- Closes a slot in the side of a metal hub, to keep dust out and a loose-ended pin from creeping out on that side.
- Datum: centre of the slot, on the hub's flat anodised side face.
- The slot is 2.7 mm wide and 8 mm high. A 2.5 mm pin moves up and down in it, with its end 0.5 mm below the face.
- Free flat face round the slot: 6.5 mm to the rear, 8 mm to the front, 29 mm down and 31 mm up.
- Near its upper stop, the edge of a swinging arm unit passes 1 mm off the face.
- No load but an occasional touch of the pin; sweat, and wiping with a damp cloth.
- Quantity: 1,600 a year.

This is only a cover, so screws or a pocket in the hub would be wasted on it. A self-adhesive PET film, cut on a steel-rule die, sticks to the flat face and stands sweat and wiping.

The strip is 9 mm wide, which leaves just over 3 mm of adhesive on each side of the slot and still fits between the hub's edges. Most of its hold comes from its length. At 42 mm it has at least 16 mm of adhesive above and below the slot, where a wiping cloth would start to lift it.

Film 0.5 mm thick spans the 2.7 mm gap without sagging onto the pin, and leaves 0.5 mm under the arm unit's edge. The corners are rounded to 1.5 mm, because a sharp corner peels first.

The part in CadQuery (millimetres):

```python
"""Hub strip. It covers the lock pin's slot.

The origin is the strip's centre, at half its thickness: 0.75 mm above the slot's centre and 0.25 mm off the hub's face. y points up, z out of the face.
"""

import cadquery as cq

HUB_STRIP = (9, 42, 0.5)

result = cq.Workplane("XY").box(*HUB_STRIP).edges("|Z").fillet(1.5)
```
